Fitters reach a cart's control box from below, through a hatch. This part closes the hatch and must keep dust and splashes out after many openings.

- Hatch: 500 × 260 mm with 5 mm corner radii, in a flat steel frame of 593 × 323 mm. The centre of the hatch is the datum.
- Twelve M5 nuts are welded under the frame and stand 4 mm proud: at x 0, ±134 and ±268 with y ±148, and at x ±268 with y 0.
- A foam gasket, 10 mm wide and 6 mm thick, sticks to this part and runs 1 to 11 mm outside the hatch. It must be squeezed to 4 mm, where it presses with about 50 kPa.
- A drive unit leaves about 25 mm free below. The part is lowered into that gap and drawn out level.
- One person holds it overhead while starting the screws.
- 40 a year.

The narrow gap below rules out a deep folded rim, so the cover is a flat sheet. It is laser cut from 1.9 mm S235, weighs about 2.6 kg and can be held with one hand.

It measures 552 × 312 mm, 26 mm beyond the hatch on every side. That covers the gasket and leaves 8 mm from each screw's centre to the edge, or 6.6 mm at the four rounded corners, while staying inside the frame.

The cover seats metal to metal on the twelve nuts. Their 4 mm height sets the squeeze, so no fitter can crush the foam. Between screws at most 148 mm apart, the gasket pushes with 0.5 N/mm. A 26 mm edge strip, continuous over the screws, bends by about 0.4 mm, small against the 2 mm squeeze.

The holes are plain 5.5 mm rounds. Slots would leave less metal under the heads.

The model, in CadQuery:

```python
"""Case cover."""

import cadquery as cq

T_SHEET = 1.9
CLEAR = {3: 3.4, 4: 4.5, 5: 5.5, 6: 6.6, 8: 9, 10: 11, 12: 13.5, 16: 17.5}
HATCH_W, HATCH_L, HATCH_R, COVER_LAP, SCREW_LAP = 500, 260, 5, 26, 18  # the hatch in the control box's floor, and how far beyond it the cover ends and its screws stand
COVER_HOLES = [(u * (HATCH_W / 2 + SCREW_LAP), v * (HATCH_L / 2 + SCREW_LAP)) for u in (-1, -0.5, 0, 0.5, 1) for v in (-1, 0, 1) if v or abs(u) == 1]


def round_hatch(lap):
    """Width, length and corner radius of the outline that lies so far beyond the hatch."""
    return HATCH_W + 2 * lap, HATCH_L + 2 * lap, HATCH_R + lap / 4


width, length, radius = round_hatch(COVER_LAP)

result = (
    cq.Workplane("XY")
    .box(width, length, T_SHEET, centered=(True, True, False))
    .edges("|Z")
    .fillet(radius)
    .faces(">Z")
    .workplane(origin=(0, 0, T_SHEET))
    .pushPoints(COVER_HOLES)
    .hole(CLEAR[5])
)
```
